Each ankle of our walking robot turns on a steel axle, 15 mm in diameter, in two ball bearings. I need the piece that closes the plain end of the axle and clamps the inner rings and spacers together.

Take the outer face of the end bearing as datum. The axle stops 1.2 mm below it and has an M5 thread on its centre, 12 mm deep. The bearing's inner ring reaches from 15 to 19.2 mm in diameter; the outer ring starts just beyond and must stay free. Around the bearing is a 24 mm opening, 1 mm deep. The shoe's upper begins 10 mm outside the datum.

The worst load is the robot's whole weight thrown sideways, 320 N along the axle. The cap turns with the axle, indoors and dry. We build 100 a year.

The cap must press on the inner ring and nothing else. A plain disc of 19 mm does that: it stays inside the ring's 19.2 mm edge and clears the 24 mm opening by 2.5 mm all round. Because the axle ends 1.2 mm short, the disc always meets the ring before it meets the axle.

The contact is a ring from 15 to 19 mm, 107 mm². At 320 N that is 3 MPa, but the screw presses harder. Tightened to 2 N m it pulls with 2 / (0.2 × 0.005) = 2000 N, which makes 2320 N in all and 22 MPa. The disc also bends between the screw's head and the ring, whose mean radii of 3.9 and 8.5 mm lie 4.6 mm apart: 2320 × 4.6 / π = 3400 N mm on a section modulus of 24 mm³, or 140 MPa. 6061-T6 aluminium yields at 240 MPa, so it is enough if the screw is tightened to 2 N m and no more, and set with medium thread-locking compound. At the 8 N m that a class 10.9 screw would bear, the disc would yield.

It is 4 mm thick. The countersink for its M5 screw is 2.85 mm deep and leaves 1.15 mm of straight hole below the cone. The head ends flush, so nothing stands out toward the shoe but the disc itself, with a 1 mm chamfer on its outer edge. Everything is round about one axis, so it is turned from bar.

CAD program (OpenSCAD, mm):

```openscad
// Axle cap.

$fn = 96;

CLEARANCE = 5.5;   // ISO 273, medium
SUNK_HEAD = 2.24;  // ISO 10642, head over thread

size = 5;
diameter = 19;
height = 4;
edge = 1;
eps = 0.01;

module hole(d, depth) {
    translate([0, 0, -depth - eps])
        cylinder(d = d, h = depth + 2 * eps);
}

module mouth(d, wide) {
    depth = (wide - d) / 2;
    translate([0, 0, -depth])
        cylinder(r1 = d / 2, r2 = wide / 2 + eps, h = depth + eps);
}

module countersunk(size, depth) {
    hole(CLEARANCE, depth);
    mouth(CLEARANCE, SUNK_HEAD * size);
}

difference() {
    rotate_extrude()
        polygon([
            [0, 0],
            [diameter / 2, 0],
            [diameter / 2, height - edge],
            [diameter / 2 - edge, height],
            [0, height]
        ]);
    translate([0, 0, height])
        countersunk(size, height);
}
```
